- One of two posts that carry a small gantry above a table.
- Datum: the post's lower end, on its axis. It stands on a plate with an M8 screw coming up the axis. An 8 mm dowel stands 8 mm proud of the plate, 14 mm behind the axis, to stop the post turning.
- The gantry's end block lies on the left face. It is 100 mm high, its lower edge 240 mm up, with M5 screws 248 and 332 mm up. This height sets the tools above the work and must come back after dismantling.
- A guard is fixed front and rear, with M5 threads 282 and 335 mm up. Its roof is 456 mm up.
- If a hand stops the carriage, this post takes 74 N sideways, 290 mm up.
- The upper end is closed by a cap with a 6.85 mm barbed pin.
- 30 a year.

Fixings on three faces, all in vertical lines, suit a slotted profile: 30 x 30 mm 6063, sawn to 350 mm. That ends 15 mm above the top guard screw. The slots take M5 nuts at any height, and the rear one also receives the foot's dowel.

Slots alone would let the end block slip, and its height would have to be measured again after each strip-down. So a 5 mm hole is reamed across the post, 237.5 mm up, for a dowel. Its upper side is then at 240 mm, and the block simply rests on it. The hole runs from slot floor to slot floor, through the 12 mm core.

The foot is tapped M8, 20 mm deep. A stopped carriage gives 74 x 290 = 21.5 N m, and over the 15 mm from axis to edge the screw carries 1.4 kN, well within an M8's reach.

The upper end is not tapped, since the cap's pin grips the plain bore.

The model, in OpenSCAD:

```openscad
// Right gantry post.

$fn = 96;
eps = 0.01;

SLOT_MOUTH = 8.2;  // T-slot 8
SLOT_LIP = 2.5;
SLOT_DEPTH = 9;
TOP_Z = 865;
POST = 30;
FOOT_T = 8;
GANTRY_Z = 1163;
POST_TOP = 1223;
BLOCK_H = 100;
REST_PIN_D = 5;
REST_PIN_Z = GANTRY_Z - (BLOCK_H + REST_PIN_D) / 2;

// A T-slot that opens toward +y at the origin.
module t_slot(half = 8, depth = SLOT_DEPTH) {
    side = [
        [SLOT_MOUTH / 2, 1],
        [SLOT_MOUTH / 2, -SLOT_LIP],
        [half, -SLOT_LIP],
        [half, -5],
        [half + 5 - depth, -depth]
    ];
    polygon(concat(side, [for (i = [len(side) - 1 : -1 : 0]) [-side[i][0], side[i][1]]]));
}

module square_section(size) {
    difference() {
        offset(r = 3) square(size - 6, center = true);
        for (a = [0 : 90 : 270])
            rotate(a) translate([0, size / 2]) t_slot(size / 2 - 7);
        circle(r = 3.4);  // core of M8
    }
}

GANTRY_POST_L = POST_TOP - TOP_Z - FOOT_T;
GANTRY_POST_PINS = [REST_PIN_Z - TOP_Z - FOOT_T];
length = GANTRY_POST_L;
pins = GANTRY_POST_PINS;

difference() {
    linear_extrude(length) square_section(POST);

    // M8 thread in the foot
    translate([0, 0, -eps]) cylinder(d = 8, h = 20 + eps);

    // Rest pin, from slot to slot
    for (z = pins)
        translate([SLOT_DEPTH - POST / 2 - eps, 0, z])
            rotate([0, 90, 0])
                cylinder(d = REST_PIN_D, h = POST - 2 * SLOT_DEPTH + 2 * eps);
}
```
